This disc joins the turning inner race of a slewing ring to the column of a ceiling-hung lift arm, and the slew brake grips its rim. Heights are from the race's seat on the disc.

- Inner race: 196 mm outside, twelve M12 screws from above on a 163 circle.
- Fixed outer race: out to 290 mm, its underside 4 above the seat.
- Column flange below: face 42 down, bore 158, eight M16 from below on 245.
- Rotary union: 44 mm body from above, its flange at seat height on four M6 on 62; two hoses leave its lower end, 40 down.
- Brake tracks: renewable 3 mm steel rings, 290 to 400 mm, eight M6 on 308. Their running faces lie 2 above and 26 below the seat.

It carries 4 kN hanging, 5.4 kN m of tilt and 400 N m of braking. We build 150 a year.

The tilt decides the threads: 4 x 5.4 kN m / (12 x 163 mm) = 11 kN on the worst M12, and the same on the worst M16. Aluminium 6061 takes that if the threads are long, and it keeps a 400 mm disc light. I mill and anodise it.

The M12 holes are tapped 30 deep. The M16 holes run through 29 mm of metal, up into the floor of a groove. That groove, 208 to 290 mm across and 15 deep, lies under the fixed race and removes 1.3 kg.

A 2 mm recess of 196.2 centres the race, and a 157.5 spigot below centres the column. The rim is 22 thick, so that a 3 mm track on each face brings it to the brake's 28. Its M6 holes go right through and serve both tracks. A 130 mm pocket underneath opens round the union's end and gives the hoses room to turn down into the column.

The model, in CadQuery:

```python
"""Slew disc. Joins the ring's inner race to the column; its rim carries the slew brake's tracks. Its top is at z = 0."""

import cadquery as cq

PITCH = {6: 1, 8: 1.25, 10: 1.5, 12: 1.75, 16: 2}
BOLT_CIRCLE, BOLTS, BOLT_START = 245, 8, 22.5  # M16
RING_RACE = 196
RING_CIRCLE = 163
RING_SCREWS = 12
RING_THREAD = 30
DISC_D, DISC_T, DISC_RECESS = 400, 28, 2
DISC_BOSS, DISC_GROOVE, DISC_POCKET = (280, 16), (290, 208, 15), (130, 24)  # diameters and depth
TRACK_T = 3
TRACK_CIRCLE = 308
TRACK_BOLTS = 8
UNION_D = 44
UNION_CIRCLE = 62
UNION_THREAD = 20
FLANGE_BORE = 158
COLUMN_PILOT = FLANGE_BORE - 0.5
RING_RECESS = RING_RACE + 0.2


def drill(diameter, count, start, z, d, depth):
    """Circle of holes, drilled down from z."""
    return (
        cq.Workplane("XY", origin=(0, 0, z))
        .polarArray(diameter / 2, start, 360, count)
        .circle(d / 2)
        .extrude(-depth)
    )


def tap_blind(diameter, count, start, z, d, depth):
    """Tapped holes whose core is drilled three pitches deeper."""
    core = drill(diameter, count, start, z, round(d - PITCH[d], 1), depth + 3 * PITCH[d])
    return drill(diameter, count, start, z, d, depth).union(core)


under = -DISC_T - DISC_BOSS[1]
bottom = under - DISC_RECESS
pocket_top = under + DISC_POCKET[1]
outside = [
    (COLUMN_PILOT / 2, bottom),
    (COLUMN_PILOT / 2, under),
    (DISC_BOSS[0] / 2, under),
    (DISC_BOSS[0] / 2, TRACK_T - DISC_T),
    (DISC_D / 2, TRACK_T - DISC_T),
    (DISC_D / 2, -TRACK_T),
    (DISC_GROOVE[1] / 2, -TRACK_T),
    (DISC_GROOVE[1] / 2, 0),
]
bores = [
    (RING_RECESS / 2, 0),
    (RING_RECESS / 2, -DISC_RECESS),
    (UNION_D / 2, -DISC_RECESS),
    (UNION_D / 2, pocket_top),
    (DISC_POCKET[0] / 2, pocket_top),
    (DISC_POCKET[0] / 2, bottom),
]
groove = (
    cq.Workplane("XY")
    .circle(DISC_GROOVE[0] / 2)
    .circle(DISC_GROOVE[1] / 2)
    .extrude(-DISC_GROOVE[2])
)

result = (
    cq.Workplane("XZ")
    .polyline(outside + bores)
    .close()
    .revolve(360, (0, 0, 0), (0, 1, 0))
    .cut(groove)
    .cut(drill(BOLT_CIRCLE, BOLTS, BOLT_START, 0, 16, -under))
    .cut(tap_blind(RING_CIRCLE, RING_SCREWS, 0, -DISC_RECESS, 12, RING_THREAD))
    .cut(tap_blind(UNION_CIRCLE, 4, 0, -DISC_RECESS, 6, UNION_THREAD))
    .cut(drill(TRACK_CIRCLE, TRACK_BOLTS, 180 / TRACK_BOLTS, 0, 6, DISC_T))
)
```
